On a disc sander, a flat 3 mm steel guard plate covers the upper right quarter of the paper, and this part joins it to the fixed arch behind. Taking the disc's axis and the plate's rear face as datum, the plate is a quarter circle of 204 mm radius, the arch has an outside radius of 202 mm and runs from 6 to 39 mm behind the plate, and M5 threads enter the arch from outside, 17 mm behind the plate, at 10, 45 and 80 degrees above horizontal. Someone may push the plate toward the paper, 4 mm behind it, with 100 N; the air is full of wood dust, and 1,500 sets a year are planned.

A curved strip that lies on the arch and meets the plate's edge does the job. It is DC01 sheet, 2 mm thick, so with an inside radius of 202 mm its outside is flush with the plate at 204 mm. It covers the full 90 degrees and is welded to the plate's rear face along its length, which stiffens the plate's outer edge.

The strip is 26 mm wide. That gives 20 mm of overlap on the arch and leaves 9 mm of metal behind the screw centres. Three 5.5 mm holes match the M5 threads.

The strip is laser cut flat with its holes and then rolled. The radius is about a hundred times the thickness, so it rolls easily. Powder coat follows welding.

The model, in OpenSCAD:

```openscad
// Guard lip.

$fn = 96;

CLEAR_5 = 5.5;  // clearance holes
RIM_R = 202;
GUARD_X = 4;
LIP_W = 26;
LIP_T = 2;
GUARD_SCREW_X = -13;
GUARD_SCREW_ANGLES = [10, 45, 80];

module lip() {
    difference() {
        rotate_extrude(angle = 90, $fn = 720)
            translate([RIM_R, -LIP_W])
                square([LIP_T, LIP_W]);

        for (a = GUARD_SCREW_ANGLES)
            rotate([0, 0, a])
                translate([RIM_R, 0, GUARD_SCREW_X - GUARD_X])
                    rotate([0, 90, 0])
                        cylinder(h = 4 * LIP_T, d = CLEAR_5, center = true);
    }
}

lip();
```
